- Brings the vacuum line out through the back wall of a heated drying chamber.
- Datum: the wall's inside face. The wall is 2.5 mm stainless 304, and its hole can be cut to suit. The inside must wipe clean.
- Behind the wall lies an insulating board with a 23 mm hole. The board's outer face is 42.5 mm from the datum.
- A bought fitting goes on from behind. It has a G1/4 male thread, 10 mm long, and seals on a flat copper ring of 14 x 18 x 1.5 mm. Its hexagon, 19 mm across flats and 8 mm high, must be reached by a spanner from outside the board.
- The narrowest bore elsewhere in the line is 6.5 mm.
- Full vacuum (0.101 MPa), solvent vapour, up to 250 °C.
- 1,000 a year.

The joint to the wall must hold vacuum, so I turn the part from 304 bar, the wall's own steel, and weld it in. A 14 mm spigot, 2.5 mm long, centres it and ends flush with the inside face, leaving no ledge to clean round. The 20 mm body behind it seats on the wall's outer face.

The end face is 40 mm from the datum. With the copper ring on it, the fitting's hexagon runs from 41.5 to 49.5 mm, so 7 mm stands outside the board for the spanner.

A 0.5 mm chamfer leaves a flat 19 mm across for the 18 mm ring. The fitting reaches 8.5 mm into the G1/4 thread, which is 15 mm deep, and the drill goes 3 mm further for the tap's lead. The 8 mm bore is wider than the line's narrowest point, so it does not throttle the pump.

The part in build123d (millimetres):

```python
"""Stub."""

from build123d import *

WALL = 2.5
STUB_D, STUB_L, STUB_SPIGOT, STUB_BORE = 20, 40, 14, 8
G14 = 13.157


def turned(profile):
    """A round piece from its half section, as (radius, z)."""
    with BuildPart() as piece:
        with BuildSketch(Plane.XZ):
            Polygon(*profile, align=None)
        revolve(axis=Axis.Z)
    return piece.part


G14_DRILL, STUB_TAP, STUB_DRILL = 11.8, 15, 18
STUB = [(STUB_SPIGOT / 2, 0), (STUB_SPIGOT / 2, WALL), (STUB_D / 2, WALL), (STUB_D / 2, STUB_L - 0.5), (STUB_D / 2 - 0.5, STUB_L)]

with BuildPart() as stub:
    add(turned([(STUB_BORE / 2, 0), *STUB, (STUB_BORE / 2, STUB_L)]))
    with Locations((0, 0, STUB_L)):
        CounterBoreHole(G14_DRILL / 2, G14 / 2, STUB_TAP, STUB_DRILL)  # G1/4, ISO 228

result = stub.part
```
